Inside the column of a pipetting instrument, this part holds two vertical rails straight and square while the head presses tips on. Datum: centre of its front face; x across, z up, y to the rear.

- Rails: 15 mm wide, 240 long, at x ±34, fixed by M3 screws at 40 mm pitch. Their bases lie at y 1.
- Each rail has two carriages 66 mm apart. One pulls and the other pushes with 712 N.
- Side plates: grooves 10.05 mm wide, floors at x ±73.8; M5 screws at y 5, z 0 and ±90.
- Bridges meet it at z ±122, with M5 screws at x ±50, y 5.
- The column's protective earth passes through these screwed joints; side plates and bridges are bare metal where they meet this part.
- Behind it, a flat supply plate lies against the rear face. Four button heads, 5.7 mm across and 1.7 high, stand forward from it at x ±38.5, z −88.5 and 28.5. M3 standoffs screw in at x ±55, z −48 and 22.
- Dry indoor air; 200 a year.

This is a plate 147.6 × 244 × 10 mm, milled from 6061 and anodised. Its four edges are masked and stay bare, because anodising insulates and would break the earth path to the side plates and bridges. The 10 mm fits the side plates' grooves with 0.05 mm of play, so the grooves set it square.

Both rail seats are cut in one set-up, which makes them parallel. They are 1 mm deep and 15.05 mm wide; over a 240 mm rail, 0.05 mm of play allows a lean of about 0.2 mrad.

Strength is ample. If only a strip 66 mm high carried one pair of carriage loads, its moment would be 712 × 39 = 27,800 N mm. At the 9 mm left under the seats this gives about 31 MPa.

The supply's screw heads disappear into four recesses, 7 mm across and 2.5 deep, so the supply plate lies flat against the rear. The M5 threads in all four edges are drilled in a jig, which saves four milling set-ups.

The part in FreeCAD (millimetres):

```python
"""Back plate."""

import math
import FreeCAD as App
import Part
from FreeCAD import Vector


def grid(xs, ys):
    return [(x, y) for x in xs for y in ys]


def row(count, pitch):
    return [(k - (count - 1) / 2) * pitch for k in range(count)]


def pair(offset):
    return [-offset, offset]


THREAD = {
    5: dict(pitch=0.8, core=4.2, depth=13),
}
POINT = 1 / math.tan(math.radians(59))  # length of a drill's point over its radius
SERVICE_HOLE = 7
SIDE_X = 73
SIDE_SEAT = 0.8  # back plate and low bridge lie in grooves of both sides, which set the rails square to the base
SEAT_X = SIDE_X + SIDE_SEAT
LOW_BRIDGE_Z = 72
LOW_BRIDGE_T = 16
TOP_BRIDGE_Z = 332
BACK_T = 10
BACK_Z = LOW_BRIDGE_Z + LOW_BRIDGE_T
BACK_H = TOP_BRIDGE_Z - BACK_Z
BACK_MID_Z = BACK_Z + BACK_H / 2
BACK_SIDE_ZS = row(3, 90)
BACK_END_XS = pair(50)
LIFT_RAIL = dict(w=15, pitch=40, holes=6)
LIFT_RAIL_XS = pair(34)
RAIL_SEAT = 1
SEAT_PLAY = 0.05
LIFT_RAIL_SCREWS = grid(LIFT_RAIL_XS, row(LIFT_RAIL["holes"], LIFT_RAIL["pitch"]))
SUPPLY_Z = 180
SUPPLY_SCREWS = grid(pair(38.5), pair(58.5))
HEAD_ROOM = 2.5
BOARD_Z = 205
BOARD_SCREWS = grid(pair(55), (-43, 27))
UP, DOWN, LEFT, RIGHT = Vector(0, 0, 1), Vector(0, 0, -1), Vector(-1, 0, 0), Vector(1, 0, 0)
FRONT, REAR = Vector(0, -1, 0), Vector(0, 1, 0)


def tapped(d, mouth, inward, run_out=3):
    """A tapped hole from its mouth inward, with the core drilled deeper to a point."""
    depth = THREAD[d]["depth"]
    core = THREAD[d]["core"] / 2
    extra = run_out * THREAD[d]["pitch"]
    thread = Part.makeCylinder(d / 2, depth, mouth, inward)
    drill = Part.makeCylinder(core, extra, mouth + inward * depth, inward)
    tip = Part.makeCone(core, 0, POINT * core, mouth + inward * (depth + extra), inward)
    return thread.fuse(drill).fuse(tip)


plate = Part.makeBox(2 * SEAT_X, BACK_T, BACK_H, Vector(-SEAT_X, 0, -BACK_H / 2))

seat_w = LIFT_RAIL["w"] + SEAT_PLAY
for x in LIFT_RAIL_XS:
    plate = plate.cut(Part.makeBox(seat_w, RAIL_SEAT, BACK_H, Vector(x - seat_w / 2, 0, -BACK_H / 2)))

holes = []
for x, z in LIFT_RAIL_SCREWS + [(x, z + BOARD_Z - BACK_MID_Z) for x, z in BOARD_SCREWS]:
    holes.append(Part.makeCylinder(3 / 2, BACK_T, Vector(x, 0, z), REAR))
for x, z in SUPPLY_SCREWS:  # room for the heads of the supply's screws
    holes.append(Part.makeCylinder(SERVICE_HOLE / 2, HEAD_ROOM, Vector(x, BACK_T, z + SUPPLY_Z - BACK_MID_Z), FRONT))
for z in BACK_SIDE_ZS:
    holes.append(tapped(5, Vector(-SEAT_X, BACK_T / 2, z), RIGHT))
    holes.append(tapped(5, Vector(SEAT_X, BACK_T / 2, z), LEFT))
for x in BACK_END_XS:
    holes.append(tapped(5, Vector(x, BACK_T / 2, BACK_H / 2), DOWN))
    holes.append(tapped(5, Vector(x, BACK_T / 2, -BACK_H / 2), UP))

result = plate.cut(holes).removeSplitter()
Part.show(result)
```
